A robot gripper keeps its jaws parallel with four-bar fingers. A driven crank moves each jaw, and a pair of these links, one on either side of the jaw, stops it from tilting.

- Two steel pins of 5 mm, 50 mm apart. They turn in the jaw and in the gripper's plates, and must be fast in the link.
- Gap for the link: 4.8 mm, between the jaw's lug and the crank.
- The crank's shaft, 13 mm thick, passes beside the link. With the jaws shut, its axis is 11.65 mm from the line through the link's two pins.
- Load: up to 300 N a link, push or pull, with a full grip and a 5 kg object at the jaw's tip.
- Play at the pins shows up several times larger at the jaw's tip.
- Dust and knocks.
- Eight a year.

A straight two-pin link is a plate part: laser-cut from 4 mm 7075, which leaves 0.8 mm of the gap for running clearance. It is 9 mm wide with round ends.

The crank's shaft sets that width. With the jaws shut, 11.65 - 4.5 - 6.5 = 0.65 mm is left between the link's edge and the shaft. A link 10 mm wide would leave only 0.15 mm. A laser-cut edge can be 0.1 mm out, and when the jaws close hard on nothing, their rubber pads give and the link comes closer still, so the wider link could rub.

The holes matter more than the outline. They are reamed together in a jig, which fixes the 50 mm centres, and to 4.98 mm, so that the pins press in. All turning then happens in the jaw and the plates.

Beside a pin, 4 x 4 mm of metal remains: 300 / 16 = 19 MPa, which is little. In push, 50 mm of 4 mm plate is far from buckling. The hard alloy is there to keep the press fit tight when the gripper is knocked.

CAD program (CadQuery, mm):

```python
"""Finger link."""

import cadquery as cq

TIGHT = 0.02
LEAD_IN = 0.4
FINGER_LENGTH = 50
PIN_D = 5
FINGER_T = 4


def seat(body, points, d):
    """A bored or reamed H7 hole with its lead-in."""
    return (
        body.faces(">Z")
        .workplane(origin=(0, 0, 0))
        .pushPoints(points)
        .cskHole(d, d + 2 * LEAD_IN, 90)
    )


link = (
    cq.Workplane("XY")
    .center(FINGER_LENGTH / 2, 0)
    .slot2D(FINGER_LENGTH + 9, 9)  # 0.65 clear of the crank's shaft with the jaws shut
    .extrude(FINGER_T)
)
link = seat(link, [(0, 0), (FINGER_LENGTH, 0)], PIN_D - TIGHT)

result = link
```
